Please design one pin that serves two pivots in a plate clamp. In the first, a lever 4 mm thick with a 4 mm bore swings a few degrees on a milled carrier. In the second, a plastic roller, also 4 mm thick with a 4 mm bore, turns on the end of that lever.

The pin stands in a reamed 3 mm hole: 4.5 mm deep through the carrier, 4 mm deep through the lever. The lever slides close over the carrier, so nothing may stick out below it. Lever and roller must turn freely but not lift off. The side load is 7 N at most. It's wiped with 70% ethanol and gets no oil. Two per instrument, 800 a year.

One shape can serve both places because the bores and thicknesses agree. It is a shouldered pin in 303 stainless, which turns easily and stands ethanol.

The shank is 3.02 mm, a light press fit in the 3 mm hole, with a short taper to start it. It is 3.8 mm long, so it ends 0.2 mm inside the 4 mm lever. The pin is pressed home until its shoulder seats, and the running clearance then doesn't depend on the press.

The journal is 3.9 mm in diameter and 4.3 mm long, which leaves 0.1 mm in the bore and 0.3 mm endways. A 6 mm head, 1.5 mm thick, keeps the part on. Strength isn't the issue: 7 N at mid-journal bends the shank with 15 N mm, about 6 MPa.

The model, in CadQuery:

```python
"""Pivot pin. Pressed home to its shoulder, at z = 0."""

import cadquery as cq

LEVER_T = 4
JOURNAL_D, JOURNAL_L = 4, LEVER_T + 0.3  # lever and roller turn on shouldered pins


def turned(*profile):
    """A round piece from its (radius, z) outline."""
    return cq.Workplane("XZ").polyline(profile).close().revolve(360, (0, 0, 0), (0, 1, 0))


r, top = JOURNAL_D / 2 - 0.05, JOURNAL_L + 1.5

result = turned((0, -3.8), (1.3, -3.8), (1.51, -3.5), (1.51, 0), (r, 0), (r, JOURNAL_L), (3, JOURNAL_L), (3, top - 0.3), (2.7, top), (0, top))
```
